Design the weatherproof body for a line laser and a camera that read a tram rail from a moving trolley. It hangs under a level plate, 132 mm above the rail top, and must stay 30 mm clear of the rail. Both units look down and 35° outward.

The datum is the outer edge of the mounting face, at mid-length. Four M5 screws come down through the plate, 35 mm each way along the track and 16 and 38 mm inward. This body serves the right-hand rail, seen in the direction of tow; the left one is its mirror image. The laser's centre is 39 mm toward the trolley's rear, the camera's 26 mm the other way; along the line of sight they lie 40 and 34 mm from the datum, and 24 mm inward square to it. The camera turns 28° toward the laser. Both are 36 mm thick with M4 threads in their backs, 20 and 16 mm apart. They share a 70 x 38 x 3 mm filter glass. Spray, grit and 4 g shocks; two a year.

Laser and camera must keep their angle to each other, so both sit on one floor in one solid body. At two a year I mill it from a 6061 block in four set-ups and paint it.

The block is 120 mm long and 48 mm deep. Its top is cut at 35°, so it bolts flat to the level plate while the optics look outward, with no wedge to shift. Four blind M5 threads in that face, 10 mm deep, stop short of the room inside and let no water in.

The room is 104 x 66 mm with 14 mm corners for a stout cutter, between 8 mm walls and a 6 mm floor. Four holes in the floor take the optics' screws from outside, with a sealing washer under each head to keep the water out. A 60 x 28 mm window serves both units, with a 3 mm deep recess for the glass, which is bedded in silicone.

The open side gives access. A groove 1.5 mm deep round it squeezes a 2 mm sealing cord by a quarter, and the four M4 cover threads lie outside the seal.

The model, in CadQuery:

```python
"""Rail head housing: x runs along the track toward the trolley's rear, y up the outer wall against the line of sight, z inward.
The origin is the outer wall's lower edge; the brief's datum lies at (0, 82, 0)."""

from math import cos, radians, sin
import cadquery as cq

PITCH = {3: 0.5, 4: 0.7, 5: 0.8, 6: 1.0, 8: 1.25, 10: 1.5, 12: 1.75, 16: 2.0}
CLEAR = {3: 3.4, 4: 4.5, 5: 5.5, 6: 6.6, 8: 9, 10: 11, 12: 13.5}


def corners(x, y):
    return [(-x, -y), (x, -y), (x, y), (-x, y)]


HEAD_TILT = 35
HOUSING_L, HOUSING_H, HOUSING_D, HOUSING_WALL, HOUSING_FLOOR = 120, 110, 48, 8, 6
HOUSING_CORNER = 4
ROOM_L, ROOM_H, ROOM_R = HOUSING_L - 2 * HOUSING_WALL, 66, 14
ROOM_Y = HOUSING_WALL + ROOM_H / 2
HOUSING_SEAT = cq.Plane(
    origin=(0, 2 * ROOM_Y, 0),
    xDir=(1, 0, 0),
    normal=(0, cos(radians(HEAD_TILT)), -sin(radians(HEAD_TILT))),
)
CORD_OUT = 2.6
CORD_GROOVE_W = 2.7
CORD_GROOVE_DEPTH = 1.5
OPTIC_Z, LASER_AT, CAMERA_AT, CAMERA_TILT = 24, (39, 42), (-26, 48), 28
OPTIC_SCREWS = [(LASER_AT[0], LASER_AT[1] + y) for y in (-10, 10)] + [
    (CAMERA_AT[0] - y * sin(radians(CAMERA_TILT)), CAMERA_AT[1] + y * cos(radians(CAMERA_TILT)))
    for y in (-8, 8)
]
WINDOW_X, WINDOW_L, WINDOW_W, WINDOW_DEPTH, GLASS_T, GLASS_LAP = 17, 60, 28, 12, 3, 5
COVER_SCREWS = [(x, ROOM_Y + y) for x, y in corners(HOUSING_L / 2 - 6, ROOM_Y - 6)]
HOUSING_SCREWS, HOUSING_THREAD = [(x, -inward) for x in (-35, 35) for inward in (16, 38)], 10  # on the seat


def drill_blind(piece, workplane, points, d, depth):
    """Takes blind tapped holes out of the piece; threads stand at their major diameter."""
    return (
        piece.copyWorkplane(workplane)
        .pushPoints(points)
        .hole(d, depth)
        .pushPoints(points)
        .hole(d - PITCH[d], depth + 4 * PITCH[d])
    )


def round_the_room(z, height, out=0):
    """A block with the outline of the optics' room, or of a line that far outside it."""
    return (
        cq.Workplane("XY", origin=(0, ROOM_Y, z))
        .rect(ROOM_L - 2 * ROOM_R, ROOM_H - 2 * ROOM_R)
        .offset2D(ROOM_R + out)
        .extrude(height)
    )


piece = (
    cq.Workplane("XY")
    .box(HOUSING_L, HOUSING_H, HOUSING_D, centered=(True, False, False))
    .edges("|Z")
    .fillet(HOUSING_CORNER)
)
piece = piece.cut(cq.Workplane(HOUSING_SEAT).rect(2 * HOUSING_L, 4 * HOUSING_H).extrude(HOUSING_H))
piece = piece.cut(round_the_room(HOUSING_FLOOR, HOUSING_D))

groove = round_the_room(HOUSING_D, -CORD_GROOVE_DEPTH, CORD_OUT + CORD_GROOVE_W / 2).cut(
    round_the_room(HOUSING_D, -CORD_GROOVE_DEPTH, CORD_OUT - CORD_GROOVE_W / 2)
)
piece = piece.cut(groove)

for lap, depth in ((0, WINDOW_DEPTH), (GLASS_LAP + 1, GLASS_T)):
    window = (
        cq.Workplane("XZ", origin=(WINDOW_X, 0, OPTIC_Z))
        .rect(WINDOW_L + 2 * lap, WINDOW_W + 2 * lap)
        .extrude(-depth)
        .edges("|Y")
        .fillet(5)
    )
    piece = piece.cut(window)

piece = drill_blind(piece, cq.Workplane("XY", origin=(0, 0, HOUSING_D)), COVER_SCREWS, 4, 10)
piece = (
    piece.copyWorkplane(cq.Workplane("XY", origin=(0, 0, HOUSING_FLOOR)))
    .pushPoints(OPTIC_SCREWS)
    .hole(CLEAR[4], HOUSING_FLOOR)
)
piece = drill_blind(piece, cq.Workplane(HOUSING_SEAT), HOUSING_SCREWS, 5, HOUSING_THREAD)

result = piece
```
